Inside a robot's forearm a 60 mm aluminium tube carries the load, and a thin two-part plastic cover hides it. Design the bulkhead that holds the cover on the tube. From the tube's axis the cover's inside reaches about 45 mm to one side (minus) and 94 mm to the other (plus), and 60 mm up and down, with corner radii of about 29 and 51 mm and sides leaning 3°.

The cover's 3.5 mm tapping screws enter from above and below at +12 mm. Two more enter from below at -26 and -4 mm; they hold an outside cable guide that pulls with up to 50 N. A 28 mm charging cable lies at +60 mm, 18 mm up, and must go in from the plus side. 50 a year.

The bulkhead has an irregular outline with the cover's draft, and only 50 are needed, so it is printed in nylon. This also gives a tough material for tapping screws.

It is 14 mm thick, which leaves over 5 mm of nylon on each side of the 2.7 mm pilot holes. The outline follows the cover's inside with 0.05 mm play, to support the cover all round but at the cable's mouth. A nylon print of this size scatters by some 0.3 mm, though, so each bulkhead must be tried in its cover and its edge filed where the halves do not close; elsewhere a gap of up to about 0.35 mm may stay, which does no harm. A 60.3 mm hole slides over the tube and is bonded there.

The cable's seat is 28.2 mm, and opens to the plus side through a mouth of 25 mm. The cable is pushed through it and then stays in by itself, without a clip. Some 18 mm of nylon remain between seat and tube. The pilot holes run 12 to 15 mm into solid material, plenty for the guide's 50 N.

The model, in CadQuery:

```python
"""Lower elbow rib."""

import math
import cadquery as cq

FOREARM = 520
FORE_TUBE_D = 60  # drawn to h9 outside
LINK_WALL = 3
LINK_DRAFT = 3
FORE_ROWS = [(0, -53, 88, 66, 20, 48), (90, -50, 92, 65, 28, 54), (250, -47, 100, 61, 34, 54), (410, -50, 110, 56, 28, 46), (FOREARM, -54, 115, 53, 20, 40)]
LINK_RIB_T, FORE_RIBS = 14, (185, 350)
CHARGE_CABLE_D, CABLE_MOUTH, FORE_CABLE = 28, 25, (60, 18)  # where the charging cable lies in the link, y and z
CROOK_FOOT = -68
CROOK_SCREW_Y = (-26, -4)
SCREW_HOLE_D = 2.7


def link_trapezium(row, wall):
    """Half a link cover's section, above the seam, with its draft."""
    x, y0, y1, high, _, _ = row
    y0, y1, high = y0 + wall, y1 - wall, high - wall
    lean = high * math.tan(math.radians(LINK_DRAFT))
    points = [(x, y0, 0), (x, y1, 0), (x, y1 - lean, high), (x, y0 + lean, high)]
    return cq.Face.makeFromWires(cq.Wire.makePolygon([cq.Vector(*p) for p in points], close=True))


def link_section(row, wall):
    outline = link_trapezium(row, wall)
    for radius, side in ((row[4], -1), (row[5], 1)):
        corner = max(outline.Vertices(), key=lambda v: v.Z + side * v.Y)
        outline = outline.fillet2D(radius - wall, [corner])
    return outline.outerWire()


def link_body(rows, wall=0):
    """The upper half of a link, lofted along it."""
    return cq.Solid.makeLoft([link_section(row, wall) for row in rows])


# Where the cover's screw seats, over the rib
x, y = FORE_RIBS[0], 12
line = cq.Edge.makeLine(cq.Vector(x, y, 10), cq.Vector(x, y, 100))
seat_z = max(v.Z for v in line.intersect(link_body(FORE_ROWS)).Vertices())

slab = cq.Workplane("XY", origin=(x, 0, -1)).box(LINK_RIB_T, 200, 101, centered=(True, True, False))
bulkhead = (
    cq.Workplane(obj=link_body(FORE_ROWS, LINK_WALL + 0.05))
    .intersect(slab)
    .mirror("XY", union=True)
)

openings = (
    cq.Workplane("YZ", origin=(x, 0, 0))
    .circle(FORE_TUBE_D / 2 + 0.15)
    .extrude(LINK_RIB_T, both=True)
)
cable = (
    cq.Workplane("YZ", origin=(x, 0, 0))
    .center(*FORE_CABLE)
    .circle(CHARGE_CABLE_D / 2 + 0.1)
    .extrude(LINK_RIB_T, both=True)
    .moveTo(30, 0)
    .rect(60, CABLE_MOUTH)
    .extrude(LINK_RIB_T, both=True)
)

cover_screw = (
    cq.Workplane("XY", origin=(x, y, seat_z - 18))
    .circle(SCREW_HOLE_D / 2)
    .extrude(18 + 3)
)
crook_screws = (
    cq.Workplane("XY", origin=(x, 0, CROOK_FOOT))
    .pushPoints([(0, screw_y) for screw_y in CROOK_SCREW_Y])
    .circle(SCREW_HOLE_D / 2)
    .extrude(23)
)

result = (
    bulkhead
    .cut(openings)
    .cut(cable)
    .cut(cover_screw)
    .cut(cover_screw.mirror("XY"))
    .cut(crook_screws)
)
```
